A small motor turns the roller brush of a robot vacuum through two gear stages. This is the gear on the motor's shaft.

- Shaft: 2.3 mm steel with a flat 0.75 mm off the centre, free from 2 to 12 mm beyond the motor's face.
- Mating gear: PA6, module 0.6, 52 teeth, profile shift -0.3, 19.8 mm away, from 6 to 9.3 mm beyond the face.
- Torque: 0.041 N m at a jam, before the current is cut.
- Speed: about 7,700 rpm, and it should be quiet.
- It must stay on the shaft without a screw or glue.
- 100,000 a year.

The distance leaves 2 × 19.8 / 0.6 - 52 = 14 teeth. So few would be undercut without correction, so they are shifted outward by 0.3, which the mating gear's -0.3 balances.

Acetal runs quietly against nylon. At 100,000 a year the pinion is moulded rather than cut. A jam puts 0.041 / 0.0042 = 9.8 N on a tooth. Over the 3.3 mm in mesh that gives about 16 MPa at the root, which acetal carries.

The bore is D-shaped and 2.25 mm across, 0.05 mm under the shaft. The press fit keeps the pinion in place and the flat takes the torque. About 2.5 mm of plastic remains between bore and tooth root. The pinion is 5 mm long, from 4.5 to 9.5 mm. The part beyond the mesh adds grip on the shaft.

CAD program (CadQuery, mm):

```python
"""Roller pinion."""

import math
import cadquery as cq


def polar(r, angle):
    return r * math.cos(math.radians(angle)), r * math.sin(math.radians(angle))


GEAR_SHIFT = 0.3
ROLLER_MODULE = 0.6
ROLLER_TEETH = (14, 52, 23, 38)


def gear(plane, module, teeth, shift=0):
    """Involute teeth, 20 degrees, each 0.12 module thinner for backlash."""
    pressure, pitch = math.radians(20), module * teeth / 2
    base, tip, root = pitch * math.cos(pressure), pitch + module * (1 + shift), pitch - module * (1.25 - shift)
    involute = lambda a: math.tan(a) - a
    half = lambda r: math.degrees(
        (math.pi / 2 + 2 * shift * math.tan(pressure) - 0.12) / teeth
        + involute(pressure)
        - involute(math.acos(min(base / r, 1)))
    )
    radii = (base, (base + tip) / 2, tip)
    outline = plane.moveTo(*polar(root, half(base) - 360 / teeth))
    for k in range(teeth):
        at = k * 360 / teeth
        rise = [polar(r, at - half(r)) for r in radii]
        fall = [polar(r, at + half(r)) for r in radii[::-1]]
        outline = (
            outline.lineTo(*polar(root, at - half(base)))
            .lineTo(*rise[0])
            .threePointArc(rise[1], rise[2])
            .lineTo(*fall[0])
            .threePointArc(fall[1], fall[2])
            .lineTo(*polar(root, at + half(base)))
        )
    return outline.close()


def flatted(plane, d):
    """A motor's D shaft."""
    flat = d / 2 - 0.4
    y = math.sqrt((d / 2) ** 2 - flat**2)
    return plane.moveTo(flat, y).threePointArc((-d / 2, 0), (flat, -y)).close()


bottom = cq.Workplane("XY", origin=(0, 0, 4.5))
shaft = flatted(bottom, 2.25).extrude(5)
pinion = gear(cq.Workplane("XY", origin=(0, 0, 4.5)), ROLLER_MODULE, ROLLER_TEETH[0], GEAR_SHIFT).extrude(5).cut(shaft)

result = pinion
```
